A folding propeller's two blades turn on steel pins that stand in a hub. A tie across the top must hold the pins' upper ends. Its underside lies on the hub, at height 0.

Interfaces:
- two pins, 8 mm across, at x = ±39 mm, rising 3.3 mm above height 0 with 0.8 mm chamfers;
- two M5 socket screws into the hub at x = ±21 mm, heads 8.5 mm across;
- a friction washer, 21 mm across, round each pin, which the tie must cover.

Loads: each blade pulls outward with 1.7 kN at 4,050 rpm, shared between hub and tie. Starts and stops repeat many times a day, so fatigue counts. A broken tie can throw a blade.

The part spins, so it should be light and symmetrical. It works outdoors. 9,000 are needed a year.

A broken tie can throw a blade, so I want wrought metal without pores. The strap is forged in 6061-T6, with the grain running from pin to pin, and then milled on the underside and in the holes.

In plan it is a dog bone: round ends 24 mm across cover the 21 mm washers, and an 18 mm waist joins them. It is 6 mm thick, with the top 2 mm narrowed to save mass. The weakest section, at a screw, has about 60 mm². Half a blade's pull gives 850 / 60 = 14 MPa there; even all of it would give 28 MPa.

The pin holes are 8.04 mm wide and stop 3.8 mm deep, so the pins can't climb out. The fit is close, because a loose strap would leave the pull to the hub. The screws only hold the strap down, so their holes are a loose 5.5 mm wide.

The model, in CadQuery:

```python
"""Hub strap. It fits closely over both pins and ties one blade's pull to the other's."""

import cadquery as cq

FORGE_DRAFT = 3
LEAD_IN = 0.6
CLEAR = {3: 3.4, 4: 4.5, 5: 5.5, 6: 6.6}  # clearance holes by screw size
BLADE_X, STRAP_BOLT_X, ROOT_D, ROOT_T, PIN_D, PIN_L = 39, 21, 24, 9, 8, 18
HUB_PAD, WASHER_T, STRAP_T, BOLT_SEAT, BOLT_SEAT_D = 4.4, 0.5, 6, 5, 9.5
BUSH_BORE = PIN_D + 0.04
ROOT_PLAY = 0.3
FORGE_STOCK = 1
HUB_TOP = HUB_PAD + 2 * WASHER_T + ROOT_T + ROOT_PLAY
PIN_SOCKET = PIN_L - HUB_TOP + 0.5


def dog_bone(waist):
    return (
        cq.Sketch()
        .rect(2 * BLADE_X, waist)
        .push([(-BLADE_X, 0), (BLADE_X, 0)])
        .circle(ROOT_D / 2)
        .reset()
        .clean()
        .vertices(">Y or <Y")
        .fillet(10)
        .reset()
    )


def strap_forging():
    """With stock on the underside."""
    base = (
        cq.Workplane("XY", origin=(0, 0, -FORGE_STOCK))
        .placeSketch(dog_bone(18))
        .extrude(STRAP_T - 2 + FORGE_STOCK, taper=FORGE_DRAFT)
        .faces(">Z")
        .edges()
        .fillet(1)
    )
    rib = (
        cq.Workplane("XY", origin=(0, 0, STRAP_T - 2))
        .slot2D(2 * BLADE_X + 14, 14)
        .extrude(2, taper=20)
    )
    rib_foot = cq.selectors.BoxSelector(
        (-BLADE_X - 7.5, -7.5, STRAP_T - 2.1),
        (BLADE_X + 7.5, 7.5, STRAP_T - 1.9),
        boundingbox=True,
    )
    return base.union(rib).faces(">Z").edges().fillet(1).edges(rib_foot).fillet(1)


stock = cq.Workplane("XY").rect(3 * BLADE_X, 2 * ROOT_D).extrude(-2 * FORGE_STOCK)
sockets = (
    cq.Workplane("XY")
    .pushPoints([(-BLADE_X, 0), (BLADE_X, 0)])
    .circle(BUSH_BORE / 2)
    .extrude(PIN_SOCKET)
)

result = (
    strap_forging()
    .cut(stock)
    .cut(sockets)
    .faces("<Z")
    .edges(cq.selectors.RadiusNthSelector(0))
    .chamfer(LEAD_IN - 0.3)
    .copyWorkplane(cq.Workplane("XY", origin=(0, 0, STRAP_T)))
    .pushPoints([(-STRAP_BOLT_X, 0), (STRAP_BOLT_X, 0)])
    .cboreHole(CLEAR[5], BOLT_SEAT_D, STRAP_T - BOLT_SEAT)
)
```
